Four of these shafts in each crawler (1,200 a year) carry the large wheels and take torque from a gear; positions are millimetres from the vehicle's centre plane. Each runs in two ball bearings of 15 mm bore at 40 to 49 and 64 to 73, carries a gear with a 16 mm bore and two opposite 5 mm keyways from 51 to 64, passes a 15 mm lip seal at 73.7 to 80.7 that keeps out gritty sewage, and enters a hub whose bore starts at 83 as a cone of 15 degrees a side, narrows to an 11 mm hexagon and ends at 100, where an M6 screw and washer hold it. The wheel, 110 mm in radius, can push with 125 N upward and 200 N along the ground at 143, with 22 N m of torque.

Sewage at the seal asks for stainless steel, and the lip asks for a hard track. I turn the shaft from 420 bar tempered to 500 MPa of yield, then induction-harden and grind it under the seal.

From the inside come a 15 mm bearing seat, a 19 mm collar, the 16 mm gear seat and the second bearing seat. The gear is held between the collar and the outer bearing. Two keyseats share its torque: 22 N m puts 1,375 N on each key. The seal track is 0.08 mm under 15, so the bearing slides over it freely.

The 15 degree cone leads the seal on and centres the hub, and the hexagon drives it. The hexagon's root is the weak section: 236 N × 56 mm = 13 N m of bending makes about 100 MPa, or some 180 combined with the full torque. The end stops at 99, 1 mm inside the hub, so the screw clamps the hub and not the shaft.

The part in FreeCAD (millimetres):

```python
"""Axle."""

import math

import FreeCAD as App
import Part
from FreeCAD import Vector

PITCH = {2: 0.4, 2.5: 0.45, 3: 0.5, 4: 0.7, 5: 0.8, 6: 1, 8: 1.25, 12: 1.75}
LEAD_IN = 0.5
SLIP = 0.03  # taken off a shaft for a slip fit
TRACK = 0.08  # taken off a lip seal's track, h11, so that a bearing passes over it freely
GEAR_ROOM_X = 49
AXLE_D, GEAR_SEAT_D = 15, 16
AXLE_BEARING = (AXLE_D, 32, 9)  # 6002
INNER_BEARING_X = GEAR_ROOM_X - AXLE_BEARING[2]
GEAR_X = 51
OUTER_BEARING_X = 64
TRACK_X = 73.5
HUB_X = 83
HUB_FACE_X = 100
HUB_CONE, HUB_HEX, HUB_HEX_D = 15, 11, 12.6  # a cone leads the seal on and centres the hub; a hexagon drives it
GEAR_KEY, GEAR_KEY_X = (5, 12), 57.3  # width, length; DIN 6885 A; two keys share each gear's torque
KEY_DEPTH = {5: (3, 2.3)}  # in the shaft, in the hub


def section(points):
    """Half the section of a round piece, as (radius, z); a third number chamfers that corner."""
    corners = []
    for before, p, after in zip(points[-1:] + points, points, points[1:] + points[:1]):
        here = Vector(0, p[0], p[1])
        if len(p) > 2:
            for q in (before, after):
                way = (Vector(0, q[0], q[1]) - here).normalize()
                corners.append(here + way * p[2])
        else:
            corners.append(here)
    return Part.Face(Part.makePolygon(corners + corners[:1]))


def revolved(points):
    return section(points).revolve(Vector(0, 0, 0), Vector(0, 0, 1), 360)


def point_of(d):
    return d / 2 / math.tan(math.radians(70))


def tapped(shaft, z, m, depth):
    """A blind thread, with the tap drill running on below it."""
    pitch = PITCH[m]
    core, deep = m - pitch, depth + 1.5 * pitch + 0.2
    hole = revolved([(0, 0), (m / 2, 0), (m / 2, -depth), (core / 2, -depth), (core / 2, -deep), (0, -deep - point_of(core))])
    return shaft.cut(hole.translated(Vector(0, 0, z)))


def keyseat(shaft, d, z, key, side=1):
    """Mills the seat of a key into the +x or -x side of a shaft that lies along z."""
    width, length = key
    start, end = side * (d / 2 - KEY_DEPTH[width][0]), side * (d / 2 + 1)
    r, h = width / 2, (length - width) / 2
    a, b = Vector(start, r, z - h), Vector(start, r, z + h)
    c, e = Vector(start, -r, z + h), Vector(start, -r, z - h)
    slot = Part.Wire([
        Part.LineSegment(a, b).toShape(),
        Part.Arc(b, Vector(start, 0, z + h + r), c).toShape(),
        Part.LineSegment(c, e).toShape(),
        Part.Arc(e, Vector(start, 0, z - h - r), a).toShape(),
    ])
    return shaft.cut(Part.Face(slot).extrude(Vector(end - start, 0, 0)))


def drive_hexagon(shaft, across_flats, start, end, play=SLIP):
    """Mills six flats on an axle."""
    r = (across_flats - play) / 2 / math.cos(math.radians(30))
    corners = [Vector(r * math.cos(math.radians(60 * i)), r * math.sin(math.radians(60 * i)), start) for i in range(6)]
    hexagon = Part.Face(Part.makePolygon(corners + corners[:1])).extrude(Vector(0, 0, end - start))
    flats = Part.makeCylinder(AXLE_D / 2, end - start, Vector(0, 0, start)).cut(hexagon)
    return shaft.cut(flats)


def on_cone(r):
    """The point of a hub's cone that has the radius r."""
    return r, HUB_X + ((AXLE_D - TRACK) / 2 - r) / math.tan(math.radians(HUB_CONE))


HEX_X = on_cone(HUB_HEX_D / 2)[1]


def axle(inner_end):
    """From its inner end: bearing seat, collar, gear seat, bearing seat, seal track, cone and hexagon."""
    r, seat, track, tip = AXLE_D / 2, (GEAR_SEAT_D - SLIP) / 2, (AXLE_D - TRACK) / 2, HUB_FACE_X - 1
    shaft = revolved([*inner_end, (r, GEAR_ROOM_X), (9.5, GEAR_ROOM_X), (9.5, GEAR_X), (seat, GEAR_X),
                      (seat, OUTER_BEARING_X - 0.2, 0.3), (r, OUTER_BEARING_X - 0.2), (r, TRACK_X - 0.3),
                      (track, TRACK_X), on_cone(track), on_cone(HUB_HEX_D / 2), (HUB_HEX_D / 2, tip, 1), (0, tip)])
    shaft = drive_hexagon(shaft, HUB_HEX, HEX_X, tip)
    for side in (1, -1):
        shaft = keyseat(shaft, GEAR_SEAT_D, GEAR_KEY_X, GEAR_KEY, side)
    return tapped(shaft, tip, 6, 13.5)


result = axle([(0, INNER_BEARING_X), (AXLE_D / 2, INNER_BEARING_X, LEAD_IN)])
Part.show(result)
```
